This rim carries a tubeless 13-inch tyre at 1 bar on a robot wheel loaded with up to 840 N, 200 N sideways and 50 N m, and a gearbox sits inside its dish; 100 are made a year. From the tyre's middle plane, outward positive, the bead seats are 329.4 mm across at ±33 mm with 5° slopes and 366 mm flanges, the beads being 1.2 mm smaller; the outer seat is on a separate ring with a 316 mm bore, which bears at +33 mm and has nine M5 screws on a 301 mm circle, a hub meets the rim at +14.5 mm with a 45 mm pilot and three M8 studs on an 80 mm circle, and a cover disc seats at +37.7 mm with three M4 screws on a 128 mm circle. The gearbox reaches a radius of 143 mm up to −12 mm, 100 mm up to 0 and 31 mm up to +6.5 mm, its screw heads reach 158 mm at −42 mm, and the whole wheel may sit 2.5 mm further in.

Turned from solid, the rim would start as a 23 kg billet. Sand casting in A356 needs only a pattern and a core box for the bore, and suits 100 a year. As the outer flange is a separate ring, the mould needs no ring core.

The barrel is turned to 325 mm, so the beads pass freely and wedge only on their seats. Its bore stays as cast, from 316 mm down to 313 with draft, about 14 mm clear of the gearbox. A 5 mm chamfer at 45° in the mouth passes the screw heads even when the wheel sits fully in.

The web is 5 mm thick, stiffened by nine ribs 7 mm high that run between the ring's screws. Only the hub's pad is machined on both faces, to 8 mm. Three bosses rise to the disc.

Air is held at the ring by an O-ring: the 311.2 mm groove squeezes a 3 mm cord to 2.4 mm. An M8 thread in the barrel takes the valve.

The ring's screws also hold back the tyre: 1 bar between the ring's 316 mm bore and the tyre's widest circle, 410 mm, pushes the ring outward with about 5.4 kN. Undone with air in the tyre, the last screws can give way and throw the ring at whoever kneels there. So the web's outer face carries a warning in cast letters, 8 mm high and 1 mm proud, in four lines between two ribs: "LET AIR OUT BEFORE UNDOING RING". It comes into view with the screws, once the cover disc is off.

CAD program (CadQuery, mm):

```python
"""Rim."""

import math
import cadquery as cq


def polar(radius, count, start=0):
    return [(radius * math.cos(a), radius * math.sin(a)) for a in (math.radians(start + 360 * k / count) for k in range(count))]


def above(z):
    return cq.Workplane("XY", origin=(0, 0, z))


def lean_over(height):
    """How far a drafted wall leans."""
    return abs(height) * math.tan(math.radians(DRAFT))


def seat_d(z):
    """The diameter of the rim's bead seats, z from the wheel's middle plane."""
    return BEAD_D - 2 * (BEAD_Z - abs(z)) * math.tan(math.radians(SEAT_ANGLE))


PITCH = {2.5: 0.45, 3: 0.5, 4: 0.7, 5: 0.8, 6: 1, 8: 1.25}
CLEAR = {2.5: 2.9, 3: 3.4, 4: 4.5, 5: 5.5, 6: 6.6, 6.35: 6.8, 8: 9}
DRILL_ANGLE = 118
DRAFT, CAST_STOCK, CAST_FILLET = 1.5, 2.5, 2.5
TYRE_W = 84
TRACK = 544
GEARBOX_Y = 213  # the gearbox's mounting face, from the robot's middle; HUB_FACE is counted from that face
RIB_T = 5
HUB_FACE = 73.5
HUB_PILOT = 45
STUDS = polar(40, 3, 60)
WHEEL_OVER_GEARBOX = TRACK / 2 - GEARBOX_Y
BEAD_D, BEAD_Z, SEAT_ANGLE, LIP_D, LIP_Z = 329.4, 33, 5, 366, TYRE_W / 2  # ETRTO 13 inch bead seats of 5 degrees, J flange
SEAT_END = 24
SEAT_RAMP = 8
BARREL_OUTSIDE, RING_PILOT = 325, 316  # the beads pass freely over the barrel between the seats
RIM_GROOVE = (311.2, 26.5, 30.5)
WEB_Z, WEB_T, PAD_T, PAD_D = HUB_FACE - WHEEL_OVER_GEARBOX, 5, 8, 104
BARREL_D, RIM_RIBS, BARREL_END = 316, 9, SEAT_END - 0.5
RIM_INSIDE = [(BARREL_D, -LIP_Z), (BARREL_D - 2 * lean_over(WEB_Z + LIP_Z), WEB_Z + 1)]  # the barrel's bore, as cast
RIM_RELIEF = 5  # a chamfer turned in the bore's mouth, which passes the gearbox's screw heads however far the hub draws up
RIM_MOUTH = [(BARREL_D + 2 * RIM_RELIEF, -LIP_Z), (BARREL_D - 2, RIM_RELIEF + 1 - LIP_Z)]
RIM_OUTSIDE = [(LIP_D, -LIP_Z, 2), (LIP_D, -BEAD_Z, 1), (BEAD_D, -BEAD_Z), (seat_d(SEAT_END), -SEAT_END), (BARREL_OUTSIDE, SEAT_RAMP - SEAT_END), (BARREL_OUTSIDE, BARREL_END, 0.5),
               (RING_PILOT - 0.1, BARREL_END), (RING_PILOT - 0.1, BEAD_Z, 0.5)]
RIM_SPIGOT_D = 288
DISC_T = 2.28
DISC_FACE = 40
DISC_SEAT = DISC_FACE - DISC_T
RING_BOLTS, DISC_BOLTS = polar(150.5, 9, 20), polar(64, 3)
WARNING = [(-126, "LET AIR OUT"), (-113, "BEFORE"), (-100, "UNDOING"), (-87, "RING")]  # each line's middle on x, halfway between two ribs
LETTER_SIZE, LETTER_RISE = 11.2, 1  # the font's size, which makes capitals 8 high; drawn without the pattern letters' draft


def turned(points):
    """A solid of revolution about z, from its half section as (diameter, z)."""
    return cq.Workplane("XZ").polyline([(d / 2, z) for d, z in points]).close().revolve(360, (0, 0, 0), (0, 1, 0))


def tapped_hole(d, depth):
    """The cutter of a blind tapped hole, down from z = 0. Threads are plain, at their major diameter."""
    pilot, pilot_depth = round(d - PITCH[d] + 0.01, 1), depth + 1.75 * PITCH[d]
    point = pilot / 2 / math.tan(math.radians(DRILL_ANGLE / 2))
    return turned([(0, 0), (d, 0), (d, -depth), (pilot, -depth), (pilot, -pilot_depth), (0, -pilot_depth - point)])


def chamfered(outline):
    """A turned outline as (diameter, z), with its chamfers worked out."""
    points = []
    for k, (d, z, *size) in enumerate(outline):
        if not size:
            points.append((d, z))
            continue
        end_face = (d - 9, z)
        for far_d, far_z, *_ in (outline[k - 1] if k else end_face, outline[k + 1] if k + 1 < len(outline) else end_face):
            share = size[0] / math.hypot((far_d - d) / 2, far_z - z)
            points.append((d + (far_d - d) * share, z + (far_z - z) * share))
    return points


def turned_outside(outline):
    """A full turned piece within an outline."""
    return turned(chamfered(outline) + [(0, outline[-1][1]), (0, outline[0][1])])


def cast_boss(r, root, top):
    """A drafted boss, of radius r at its top, with a fillet at the root."""
    blend = root + CAST_FILLET
    wide = r + lean_over(top - blend)
    return (
        cq.Workplane("XZ")
        .moveTo(wide + CAST_FILLET, root)
        .threePointArc((wide + 0.33 * CAST_FILLET, root + 0.33 * CAST_FILLET), (wide, blend))
        .lineTo(r, top)
        .lineTo(0, top)
        .lineTo(0, root)
        .close()
        .revolve(360, (0, 0, 0), (0, 1, 0))
    )


def cast_rib(angle, start, end, root, top, top_end):
    """A radial rib with draft, which falls to its root from top_end on."""
    half = RIB_T / 2
    thin = half - lean_over(top - root)
    rings = [
        cq.Wire.makePolygon([cq.Vector(a, -w, z), cq.Vector(b, -w, z), cq.Vector(b, w, z), cq.Vector(a, w, z)], close=True)
        for a, b, w, z in ((start, end, half, root), (start + 1, top_end, thin, top))
    ]
    return cq.Workplane(obj=cq.Solid.makeLoft(rings, True)).rotate((0, 0, 0), (0, 0, 1), angle)


def rim_hollow():
    """The outline of the barrel's bore, which a core forms."""
    return [(0, WEB_Z - CAST_STOCK), (PAD_D, WEB_Z - CAST_STOCK), (PAD_D + 4, WEB_Z + 1), (RIM_INSIDE[1][0] - 8, WEB_Z + 1), (RIM_INSIDE[1][0], WEB_Z - 3), (BARREL_D, -LIP_Z - CAST_STOCK)]


def rim_casting():
    """As it leaves the sand, with stock on the barrel, the flange and the pads; parted at the flange."""
    stock, web_top = CAST_STOCK, WEB_Z + 1 + WEB_T
    low, high, pad_top = -LIP_Z - stock, BEAD_Z + stock, WEB_Z + PAD_T + stock
    outside = [(LIP_D + 2 * stock + 1, low), (LIP_D + 2 * stock, stock - BEAD_Z), (BEAD_D + 2 * stock + 7, stock - BEAD_Z), (BEAD_D + 2 * stock + 1, stock + 3 - BEAD_Z),
               (BARREL_OUTSIDE + 2 * stock, BARREL_END + stock), (RING_PILOT + 2 * stock, high)]
    dish = [(RIM_SPIGOT_D, high), (RIM_SPIGOT_D - 1, web_top + 3), (RIM_SPIGOT_D - 7, web_top), (PAD_D + 6, web_top), (PAD_D, pad_top), (0, pad_top)]
    casting = turned(outside + dish + rim_hollow())
    for k in range(RIM_RIBS):
        casting = casting.union(cast_rib(360 / RIM_RIBS * k, PAD_D / 2 + 6, RIM_SPIGOT_D / 2 + 3, web_top, web_top + 7, RIM_SPIGOT_D / 2 + 2))
    boss = cast_boss(7, web_top, DISC_SEAT + 1.5)
    for x, y in DISC_BOLTS:
        casting = casting.union(boss.translate((x, y, 0)))
    for x, line in WARNING:
        letters = cq.Workplane("XY").text(line, LETTER_SIZE, LETTER_RISE, combine=False, kind="bold")
        casting = casting.union(letters.rotate((0, 0, 0), (0, 0, 1), 90).translate((x, 0, web_top)))
    return casting


part = (
    rim_casting()
    .intersect(turned_outside(RIM_OUTSIDE + [(200, BEAD_Z), (200, DISC_SEAT)]))
    .cut(above(RIM_GROOVE[1]).circle(RING_PILOT / 2).circle(RIM_GROOVE[0] / 2).extrude(RIM_GROOVE[2] - RIM_GROOVE[1]))
    .cut(turned_outside(RIM_MOUTH))
    .cut(above(0).circle(PAD_D / 2 + 4).extrude(WEB_Z))
    .cut(above(WEB_Z + PAD_T).circle(PAD_D / 2 + 3).extrude(LIP_Z - WEB_Z - PAD_T))
    .cut(above(0).circle(HUB_PILOT / 2).extrude(LIP_Z))
)

# stud holes
part = part.cut(above(WEB_Z + PAD_T).pushPoints(STUDS).circle(CLEAR[8] / 2).extrude(-PAD_T - 1))

# taps for the ring and the disc
for spots, z, d, depth in ((RING_BOLTS, BEAD_Z, 5, 13), (DISC_BOLTS, DISC_SEAT, 4, 9.5)):
    cutter = tapped_hole(d, depth)
    for x, y in spots:
        part = part.cut(cutter.translate((x, y, z)))

# the valve's tap, through the barrel
part = part.cut(cq.Workplane("XZ", origin=(0, BARREL_OUTSIDE / 2, 0)).circle(8 / 2).extrude(7 + 2.5 * PITCH[8]))

result = part
```
